A spring housing on a robot has a round opening at its rear, used only in assembly. It must be closed, so that nobody reaches the moving springs and chips stay out.
- Opening: 130 mm across, in a flat machined face about 250 mm wide.
- Threads: four M5 on a 154 mm circle, 90° apart.
- The spring rod's end comes within 3 mm of the face, so nothing may stand inward.
- There is no pressure and no load beyond a knock or a hand leaning on it.
- Dust and coolant splashes, 0 to 45 °C.
- Quantity: 300 a year.

Nothing may stand inward and the face is flat, so a flat disc does the job. I make it 172 mm across. That overlaps the opening by 21 mm all round and leaves 9 mm from the screws' centres to the edge. The four holes are 5.5 mm for M5.

At 3.04 mm the sheet is stiff enough to lean on over a 130 mm opening. Mild steel is the cheapest sheet that stands knocks, and paint protects it. The laser cuts outline and holes in one pass, so there is no tool to pay for and nothing to bend.

CAD program (FreeCAD, mm):

```python
"""Balancer lid."""

import math
import FreeCAD as App
import Part
from FreeCAD import Vector

CLEAR = {3: 3.4, 4: 4.5, 5: 5.5, 6: 6.6, 8: 9, 10: 11, 12: 13.5, 16: 17.5, 20: 24}
SHEET = 3.04
CAN_LID_D = 172
CAN_LID_CIRCLE = 154


def cos(degrees):
    return math.cos(math.radians(degrees))


def sin(degrees):
    return math.sin(math.radians(degrees))


def ring(d, angles):
    """Points of a hole circle, from a list of angles."""
    return [Vector(d / 2 * cos(a), d / 2 * sin(a), 0) for a in angles]


LID_HOLES = ring(CAN_LID_CIRCLE, (0, 90, 180, 270))


def make_balancer_lid():
    lid = Part.makeCylinder(CAN_LID_D / 2, SHEET)
    holes = [Part.makeCylinder(CLEAR[5] / 2, SHEET + 2, p - Vector(0, 0, 1)) for p in LID_HOLES]
    return lid.cut(holes)


result = make_balancer_lid()
Part.show(result)
```
